The 70 mm square steel plunger of a magnetic actuator pushes a switch linkage through this rod, over a stroke of 32 mm. From the plunger's end face: its M12 hole has a 3 mm clearance bore and then 20 mm of thread; with the plunger drawn back, a dry bush of 16 mm bore lies 71 to 86 mm away, and a clevis with 18 mm of M12 thread begins at 96 mm, with a 6 mm locknut before it and its pin at 129 mm. The rod crosses the core's yoke in a 17 mm square hole, and must not carry flux there. It is pushed with 4 kN, up to 2 degrees out of line, 10,000 times. The clevis needs some adjustment. 500 a year.

An ordinary steel rod would lead flux through the yoke's hole, past the face on which the plunger seats. Stainless 303 hardly does, and turns easily.

The body is 15.97 mm across for the bush and 86 mm long, so at the drawn-back end it just fills the bush. Advanced by 32 mm, the bush rides 39 to 54 mm from the plunger. Spanner flats, 13 mm apart, therefore sit at 4 to 16 mm, where they never reach it.

Both ends are M12. The 20 mm end draws the rod's shoulder against the plunger. The 26 mm end holds locknut and clevis, with thread to spare for setting the linkage.

The 4 kN gives about 47 MPa in the thread. A link 2 degrees out of line adds some 150 N sideways at the clevis pin, 43 mm beyond the rod's shoulder. That bends the thread there with about 60 MPa more, which 303 bears.

The part in build123d (millimetres):

```python
"""Drive rod."""

from build123d import *

FLATS = 13
RUNNING = 0.03
PUSH_D = 16
PUSH_L = 86
PUSH_FLAT = (4, 16)
PUSH_THREAD = 20
CLEVIS_THREAD = 26
UP = (Align.CENTER, Align.CENTER, Align.MIN)


def outline(corners, plane=Plane.XZ):
    """A sketch through corners (u, v) or (u, v, radius)."""
    with BuildSketch(plane) as shape:
        with BuildLine():
            Polyline([c[:2] for c in corners], close=True)
        make_face()
        for u, v, radius in (c for c in corners if len(c) == 3):
            fillet(shape.vertices().sort_by_distance((u, v, 0))[0], radius)
    return shape.sketch


def threaded_end(z, way, length):
    """Corners of an M12 end that starts at z."""
    tip = z + way * length
    return [(6, z), (6, tip - way), (5, tip), (0, tip)][::way]


r = (PUSH_D - RUNNING) / 2
with BuildPart() as rod:
    revolve(outline([*threaded_end(0, -1, PUSH_THREAD), (r, 0), (r, PUSH_L - 1), (r - 0.5, PUSH_L), *threaded_end(PUSH_L, 1, CLEVIS_THREAD)]))
    with Locations([(s * (FLATS / 2 + 2), 0, PUSH_FLAT[0]) for s in (-1, 1)]):
        Box(4, PUSH_D, PUSH_FLAT[1] - PUSH_FLAT[0], align=UP, mode=Mode.SUBTRACT)

result = rod.part
```
